On each side of a tracked chassis, a rocker with two road wheels swings on a pivot through the side beam. This part is the pivot's housing in the beam.

- Beam: tube 40 wide, 80 high, 5 wall. The pivot axis runs across it, 32 mm above its underside.
- Bushes: two flanged bronze bushes, 30 mm outside and 30 long, of which the flange takes 2.5. They are pressed in from the ends.
- The rocker's plates are clamped on a sleeve 78 long, centred on the beam. Leave 0.5 mm of float at each flange.
- An O-ring of 35 bore and 4 cord lies round each flange, between this part and the plate.
- Grease enters midway between the bushes.
- Load: 8.1 kN across the axis when the machine crests a kerb. Mud and jet-washing.
- 400 a year.

The length follows from the stack: 78 less two flanges of 2.5 and two floats of 0.5 leaves 72 mm. The bushes enter by 27.5 each, so 17 mm stays free between them as a grease room.

The outside is 45 mm. The O-ring reaches 35 + 2 x 4 = 43, and the end face must back all of it. This leaves a 7.5 mm wall round the bushes and still clears the beam's underside by 9.5 mm.

It is a plain S355 tube, turned, which welds readily to the beam on both sides, where it stands out by 16 mm. Welding would pull a finished bore out of round and out of line, so the 29.97 mm seat is bored in the welded side frame. That size grips the 30 mm bushes. The edges are broken by 0.5, which leaves the end faces nearly whole for the flanges and the O-rings.

CAD program (CadQuery, mm):

```python
"""Pivot boss."""

import cadquery as cq

EDGE = 0.5  # broken edge
SEAT_FIT = 0.03
PIVOT_BUSH_D = 30
PIVOT_BOSS_D = 45
PIVOT_HALF = 36

PIVOT_SEAT_D = PIVOT_BUSH_D - SEAT_FIT

tube = (
    cq.Workplane("XY")
    .workplane(offset=-PIVOT_HALF)
    .circle(PIVOT_BOSS_D / 2)
    .circle(PIVOT_SEAT_D / 2)
    .extrude(2 * PIVOT_HALF)
    .edges("%CIRCLE")
    .chamfer(EDGE)
)

result = tube
```
